- After a stator is wound, this part closes a slot toward the rotor and keeps the two coils in that slot apart. They can belong to different phases of a 200 V class drive.
- Positions are from the motor's axis, along the neighbouring tooth.
- Slot liner: its lips' inner faces lie at 22.7 mm and leave a 2.2 mm gap. Its side walls stand 3.1 mm from the tooth's middle line.
- Coils: from 23.35 to 30.45 mm, with a 2.2 mm lane between them.
- The core is 55 long and the slots are 30° apart. End turns stand up to 7.4 mm beyond the core; a circuit board lies 9.5 beyond it.
- It goes in lengthwise, before varnishing. The winding runs at up to about 115 °C.
- 12 a motor, 120,000 a year.

Closing the slot and parting the coils are both lengthwise jobs, so one T section does them. It is extruded in PET and cut to length.

The cap is 0.6 thick and fills the space between lips and coils with 0.05 left. Its two halves bend at the slot's middle, each square to its own tooth. They lap the lips by 1.5 mm, which lengthens the surface path from copper to iron. The cap stops 0.3 short of the liner's side walls, so it slides.

The fin is 1.2 thick in the 2.2 lane: 0.5 free on each side for wires that bulge. It runs out to 30.4, the full depth of the coils.

At 70 long, it stands 7.5 beyond the core at each end. That parts the end turns too, and stays 2 mm short of the circuit board.

CAD program (CadQuery, mm):

```python
"""Slot wedge. A T section, pushed in after winding."""

import math
import cadquery as cq

SLOTS = 12
SHEET_T = 0.5
SHEETS = 110
STACK_L = SHEETS * SHEET_T
TOOTH_W = 5.2
TOOTH_TIP = 22.2  # along a tooth, from the axis: where the slot begins
TOOTH_ROOT = 31  # and where it ends
LINER_T = 0.5
WEDGE_T, WEDGE_FIN, WEDGE_OVERHANG = 0.6, 1.2, 7.5  # its cap laps the liner's lips, 2.6 of creepage to the iron; its fin parts the phases
COIL_OUTER = TOOTH_ROOT - LINER_T - 0.05


def polar(r, angle):
    return r * math.cos(math.radians(angle)), r * math.sin(math.radians(angle))


def lean(height, angle):
    return height * math.tan(math.radians(angle))


def prism(points, height):
    """A closed outline, extruded; a third number rounds that corner."""
    body = cq.Workplane("XY").polyline([p[:2] for p in points]).close().extrude(height)
    for x, y, r in (p for p in points if len(p) == 3):
        body = body.edges(cq.selectors.NearestToPointSelector((x, y, height / 2))).fillet(r)
    return body


HALF_SLOT = 180 / SLOTS


def across_slot(point):
    """The point's mirror image in the middle plane of the slot that follows the tooth on +x."""
    x, y = point[:2]
    c, s = polar(1, 2 * HALF_SLOT)
    return (x * c + y * s, x * s - y * c, *point[2:])


def beside(u, gap):
    """The point at u along the tooth that lies on the edge of a gap about the slot's middle plane."""
    return u, lean(u, HALF_SLOT) - gap / 2 / math.cos(math.radians(HALF_SLOT))


WEDGE_L = STACK_L + 2 * WEDGE_OVERHANG

low, high, edge, end = TOOTH_TIP + LINER_T, TOOTH_TIP + LINER_T + WEDGE_T, TOOTH_W / 2 + LINER_T + 0.3, COIL_OUTER - 0.05
side = [beside(low, 0), (low, edge, 0.25), (high, edge, 0.25), (*beside(high, WEDGE_FIN), 0.3), (*beside(end, WEDGE_FIN), 0.3)]
wedge = prism(side + [across_slot(p) for p in side[:0:-1]], WEDGE_L)

result = wedge
```
